The left side wall of a benchtop machine's base carries one post of a bridge. Measure y back from its front end and z up from its lower edge.

- Between floor sheet and deck: 125.5 mm high, 520 long. The front panel fills the upper front corner, from z 100 at y 0 to the top at y 15.
- Two 12 mm cross plates butt inside at y 120 and 394: M6 at z 17 and 92, 6 mm dowels at z 30 and 79.
- Post outside, 2 mm proud of this wall to clear the cover sheet: M8 at y 415 and 465, z 42 and 102; 6 mm dowels at y 406 and 474, z 72. Cables pass at y 440, z 73, through 44 x 42.
- Foot blocks inside: M6 at y 7, 23, 472 and 488, z 8.
- Decks, floor, rear panel and covers screw to it.
- Mains earth reaches the covers and the post through this wall. It comes from the right-hand wall by way of the cross plates. Both walls have the earth wire's M4 at y 492, z 30; here it stays spare.
- Cooling air enters at y 275 to 363, z 37 to 87.
- Shock: 450 N sideways, 370 mm above the post's joint.
- 300 a year.

Everything in the base meets at this wall, so hole positions matter more than weight. I mill it from 6061 plate, down to 12 mm over most of its area, and drill the edge holes in a jig. Twelve millimetres leaves room for M3 and M4 threads down the middle of the edges.

The shock makes 450 x 0.37 = 167 N m at the post. Over bolt rows 60 mm apart that is 2.8 kN, or 1.4 kN on each M8. A pad 2 mm proud seats the post clear of the cover sheet and gives these threads 14 mm of metal.

Each cross plate's dowels pass one reamed hole and one slot that points at it, so their spacing may scatter while the plate stays located. The post's dowels sit in blind reamed holes.

M6 heads sink 6.5 mm into the outer face, under the covers and the post. Three windows 66 mm high lighten the plate, and the rear one lets the cooling air in. The metal stays bare, since its joints carry the earth to the covers and the post, and paint or anodising would insulate them. The covers hide it.

CAD program (FreeCAD, mm):

```python
"""Left frame side. z counts from the bench, so the wall's lower edge lies at z 28; its outer face looks to -X. The upright is the bridge's post."""

import FreeCAD as App
import Part
from FreeCAD import Vector

RIGHT = Vector(1, 0, 0)
LEFT = Vector(-1, 0, 0)
REAR = Vector(0, 1, 0)
UP = Vector(0, 0, 1)
DOWN = Vector(0, 0, -1)


def both(size, about=0):
    return (about - size, about + size)


def row(count, pitch, about=0):
    return tuple(about + pitch * (k - (count - 1) / 2) for k in range(count))


def grid(*axes):
    """Every point that the x, y and z values give; each is one number or several."""
    xs, ys, zs = (a if isinstance(a, tuple) else (a,) for a in axes)
    return [Vector(x, y, z) for x in xs for y in ys for z in zs]


PITCH = {3: 0.5, 4: 0.7, 5: 0.8, 6: 1, 8: 1.25, 10: 1.5}
CLEAR = {3: 3.4, 4: 4.5, 5: 5.5, 6: 6.6, 8: 9, 10: 11}
COUNTERBORE = {3: 6.5, 4: 8, 6: 11}
DRILL_POINT = 0.3
DOWELS, DOWEL_LEAD, REAM_STOCK = {"Frame dowel": (6, 16, 10), "Dowel": (4, 12, 6), "Gusset dowel": (3, 10, 5.5)}, 0.3, 0.2
DOWEL_SLIP, DOWEL_PLAY = 0.6, 0.02  # the room of a pair's second dowel along and across its slot
SHELL = 2
BASE_REAR = 522
BASE_Z = 26
DECK_Z = 156
FLOOR_Z = BASE_Z + SHELL
DECK_T = 2.5
DECK_FRONT = 13
FOOT_Y = (15, 480)
FRAME_T, FRAME_TOP = 12, DECK_Z - DECK_T
CROSS_Y = (120, 394)
CROSS_SCREW_Z = (45, 120)
CROSS_DOWEL_Z = (58, 107)
FOOT_BLOCK_H, FOOT_SCREW_Y = 16, both(8)
SIDE_SCREWS, CORNER_SCREWS = [(y, z) for y in (135, 378) for z in (40, 140)], [(503, 60), (503, 140)]
BOTTOM_SCREW_Y = (60, 200, 330, 445)
REAR_SCREW_Z = (45, 120)
LOOM_WINDOW = (440, 101, 44, 42)  # y, z, width, height of the way into the upright
FRAME_EARTH = (492, 58)
BIT_Y = 266
DECK_SCREW_Y = row(4, 150)
BRIDGE = Vector(0, 440, 470)
UPRIGHT_HALF = 45
UPRIGHT_END = 5
BASE_BOLTS = grid(0, both(25), (-400, -340))
BASE_DOWELS = grid(0, both(34), -370)


def block(xs, ys, zs):
    """A box between two values of x, y and z."""
    return Part.makeBox(xs[1] - xs[0], ys[1] - ys[0], zs[1] - zs[0], Vector(xs[0], ys[0], zs[0]))


def polygon_face(points):
    return Part.Face(Part.makePolygon(points + points[:1]))


def window(depth, y, z, w, h, r):
    """A block through the wall, centred on y and z, with the corner radius r."""
    box = block((0, depth), both(w / 2, y), both(h / 2, z))
    return box.makeFillet(r, [e for e in box.Edges if e.BoundBox.XLength > depth / 2])


def turned(points, way, *profile):
    """A profile of (diameter, height) revolved about the way through each point."""
    corners = dict.fromkeys([(0, profile[0][1]), *((d / 2, z) for d, z in profile), (0, profile[-1][1])])
    face = polygon_face([Vector(r, 0, z) for r, z in corners])
    round_part = face.revolve(Vector(0, 0, 0), UP, 360)
    turn = App.Rotation(UP, way)
    return [round_part.transformed(App.Placement(p, turn).toMatrix()) for p in points]


def drill(points, way, d, depth):
    """Holes into a face that looks along the way."""
    return turned(points, way, (d, -depth), (d, 0))


def tap(points, way, m, depth):
    """Blind threads, with the tap drill three pitches deeper."""
    core = round(m - PITCH[m], 1)
    floor = depth + 3 * PITCH[m]
    return turned(points, way, (m, 0), (m, -depth), (core, -depth), (core, -floor), (0, -floor - DRILL_POINT * core))


def dowel_seat(points, way, dowel):
    """Blind reamed holes that hold a dowel."""
    d, _, depth = DOWELS[dowel]
    core, floor = d - REAM_STOCK, depth + 0.5
    return turned(points, way, (d + 2 * DOWEL_LEAD, 0), (d, -DOWEL_LEAD), (d, -depth), (core, -depth), (core, -floor), (0, -floor - DRILL_POINT * core))


def dowel_pair(points, dowel, depth):
    """Through the piece that two dowels locate: a reamed hole for the first, and for the second a slot that points at it.

    The holes run along X and the second dowel lies above the first."""
    d, (first, second) = DOWELS[dowel][0], points
    hole = turned([first], RIGHT, (d + 2 * DOWEL_LEAD, 0), (d, -DOWEL_LEAD), (d, -depth))
    r = (d + DOWEL_PLAY) / 2
    side = [(0, r + DOWEL_LEAD), (-DOWEL_LEAD, r), (-depth, r)]
    low = second - Vector(0, 0, DOWEL_SLIP / 2)
    high = second + Vector(0, 0, DOWEL_SLIP / 2)

    full = side + [(x, -y) for x, y in reversed(side)]
    middle = polygon_face([low + Vector(x, y, 0) for x, y in full]).extrude(Vector(0, 0, DOWEL_SLIP))
    half = [(0, 0), *side, (-depth, 0)]
    top = polygon_face([high + Vector(x, y, 0) for x, y in half]).revolve(high, RIGHT, 180)
    bottom = polygon_face([low + Vector(x, y, 0) for x, y in half]).revolve(low, LEFT, 180)
    slot = middle.multiFuse([top, bottom]).removeSplitter()
    return hole + slot.Solids


def counterbore(points, way, m, sunk, depth):
    return turned(points, way, (COUNTERBORE[m], 0), (COUNTERBORE[m], -sunk), (CLEAR[m], -sunk), (CLEAR[m], -depth))


def make_right_frame_side():
    """A bare pad between the covers seats the upright."""
    rear = BASE_REAR - SHELL
    outline = [(0, FLOOR_Z), (rear - 3, FLOOR_Z), (rear, FLOOR_Z + 3), (rear, FRAME_TOP), (DECK_FRONT + 2, FRAME_TOP), (0, 128)]
    side = polygon_face([Vector(0, y, z) for y, z in outline]).extrude(Vector(FRAME_T, 0, 0))
    pad = block((FRAME_T, FRAME_T + SHELL), both(UPRIGHT_HALF - UPRIGHT_END, BRIDGE.y), (54, FRAME_TOP))
    side = side.fuse(pad).removeSplitter()

    cuts = [window(FRAME_T, y, 90, width, 66, 10) for y, width in ((70, 60), (195, 110), (319, 110))]
    cuts.append(window(FRAME_T + SHELL, *LOOM_WINDOW, 7))
    cuts += dowel_seat([BRIDGE + Vector(FRAME_T + SHELL, 0, 0) + p for p in BASE_DOWELS], RIGHT, "Frame dowel")
    for y in CROSS_Y:
        cuts += dowel_pair(grid(FRAME_T, y, CROSS_DOWEL_Z), "Frame dowel", FRAME_T)
    cuts += counterbore(grid(FRAME_T, CROSS_Y, CROSS_SCREW_Z), RIGHT, 6, 6.5, FRAME_T)
    cuts += counterbore([Vector(FRAME_T, y + dy, FLOOR_Z + FOOT_BLOCK_H / 2) for y in FOOT_Y for dy in FOOT_SCREW_Y], RIGHT, 6, 6.5, FRAME_T)
    cuts += drill([BRIDGE + p for p in BASE_BOLTS], LEFT, 8, FRAME_T + SHELL)
    cuts += drill([Vector(0, *p) for p in (*SIDE_SCREWS, *CORNER_SCREWS, FRAME_EARTH)], LEFT, 4, FRAME_T)
    cuts += tap([Vector(FRAME_T / 2, BIT_Y + y, FRAME_TOP) for y in DECK_SCREW_Y], UP, 3, 7)
    cuts += tap(grid(FRAME_T / 2, BOTTOM_SCREW_Y, FLOOR_Z), DOWN, 4, 10)
    cuts += tap(grid(FRAME_T / 2, rear, REAR_SCREW_Z), REAR, 4, 10)
    return side.cut(cuts)


piece = make_right_frame_side()

result = piece.mirror(Vector(0, 0, 0), RIGHT)
Part.show(result)
```
